On the back of a small toy quadcopter, a cover closes the hatch over the electronics and clamps the soft foam wing down onto the frame. Taking the middle of the cover's seated underside as datum, it lies in a foam recess of 27.6 x 54.6 mm whose free floor is 0.3 mm higher, so that the foam stays squeezed; the hatch in it is 20 x 32 mm with 4 mm corners. Four frame posts, 3.8 mm across at the top, end 0.9 mm below the datum at (±9.2, ±22.5), inside 6.8 mm holes in the foam, and take 1.7 x 6 mm screws with 4.2 mm washer heads; it must survive 1 m drops, and 200,000 are made a year.

The cover has to bottom on the posts, so that the posts and not the screw torque set the foam's 0.3 mm squeeze. I mould it in ABS as a 1 mm plate of 27 x 54 mm, 0.3 mm clear of the recess all round.

Under each screw a 6.4 mm boss reaches down 2.1 mm. A socket in it slips over the post's top with 0.1 mm of play and flares downward to find it, so side knocks go into four posts rather than the screws. Above, a well 0.9 mm deep takes the washer head. That leaves 1 mm of plastic under the head and 5 mm of screw in the post; the head still stands 0.5 mm above the plate.

A rib 1.2 mm high and 1 mm thick runs round inside the hatch. It locates the foam's edge and stiffens the thin plate. Ribs and bosses have 0.3 mm radii at their roots, and everything draws along one axis, with no slides.

CAD program (CadQuery, mm):

```python
"""Top cover."""

import math
import cadquery as cq

HATCH = (20, 32)
WALL = 1
DRAFT = 0.55
FIT = 0.1
ROOT_R = 0.3
TRAY_TOP = 21.2
POST_D = 4.2
COVER_W = 27
COVER_L = 54
COVER_T = 1
COVER_R = 3
COVER_Z = 44.7
COVER_SCREWS = [(x, y) for y in (-22.5, 22.5) for x in (-9.2, 9.2)]  # from the cover's middle
WELL_D, WELL_DEPTH, WELL_BOSS_D, SOCKET_DEPTH, COVER_RIB_H = 4.6, 0.9, 6.4, 1.2, 1.2
COVER_SEAT = COVER_T - WELL_DEPTH
POST_TOP = COVER_Z + COVER_SEAT - WALL
CLEAR_D = 2


def lean(height, draft):
    return abs(height) * math.tan(math.radians(draft))


def prism(w, l, r, z0, z1, draft=DRAFT):
    """w x l with corners r at z0, drawn up or down to z1. It narrows by the draft, or widens if that is negative."""
    if draft < 0:
        more = lean(z1 - z0, -draft)
        return prism(w + 2 * more, l + 2 * more, r + more, z1, z0, -draft)
    outline = cq.Sketch().rect(w, l).vertices().fillet(r)
    return cq.Workplane("XY", origin=(0, 0, z0)).placeSketch(outline).extrude(z1 - z0, taper=draft)


def turned(profile, at=(0, 0)):
    """A profile of (radius, height), revolved about an upright axis."""
    return (
        cq.Workplane("XZ")
        .polyline(profile)
        .close()
        .revolve(360, (0, 0), (0, 1))
        .translate((*at, 0))
    )


def peg(d, at, z0, z1, draft=DRAFT):
    """A boss, pin or hole of diameter d at z0, drafted like a prism."""
    return turned([(0, z0), (d / 2, z0), (d / 2 - lean(z1 - z0, draft), z1), (0, z1)], at)


def make_top_cover():
    """Its origin is the middle of its underside."""
    on_post = COVER_SEAT - WALL
    cover = prism(COVER_W, COVER_L, COVER_R, 0, COVER_T, 3).faces(">Z").edges().fillet(0.5)

    # A rib in the wing's hatch, and four sockets that sit on the posts
    rib = prism(HATCH[0] - 0.2, HATCH[1] - 0.2, 4, 0, -COVER_RIB_H, 1).cut(
        prism(HATCH[0] - 2.2, HATCH[1] - 2.2, 3, 0, -COVER_RIB_H, -1)
    )
    cover = cover.union(rib)
    for at in COVER_SCREWS:
        cover = cover.union(peg(WELL_BOSS_D, at, 0, on_post - SOCKET_DEPTH, 1))

    # The roots of the rib and sockets, without the cover's rim
    x, y = COVER_W / 2 - 1, COVER_L / 2 - COVER_R
    roots = cq.selectors.BoxSelector((-x, -y, -FIT / 2), (x, y, FIT / 2))
    cover = cover.edges(roots).fillet(ROOT_R)

    socket_d = POST_D - 2 * lean(POST_TOP - TRAY_TOP, DRAFT) + 2 * FIT
    for at in COVER_SCREWS:
        cover = cover.cut(peg(socket_d, at, on_post, on_post - SOCKET_DEPTH, -6))
        cover = cover.cut(peg(WELL_D, at, COVER_SEAT, COVER_T, -2))
    return (
        cover.faces(">Z")
        .workplane(origin=(0, 0, COVER_T))
        .pushPoints(COVER_SCREWS)
        .hole(CLEAR_D)
    )


result = make_top_cover()
```
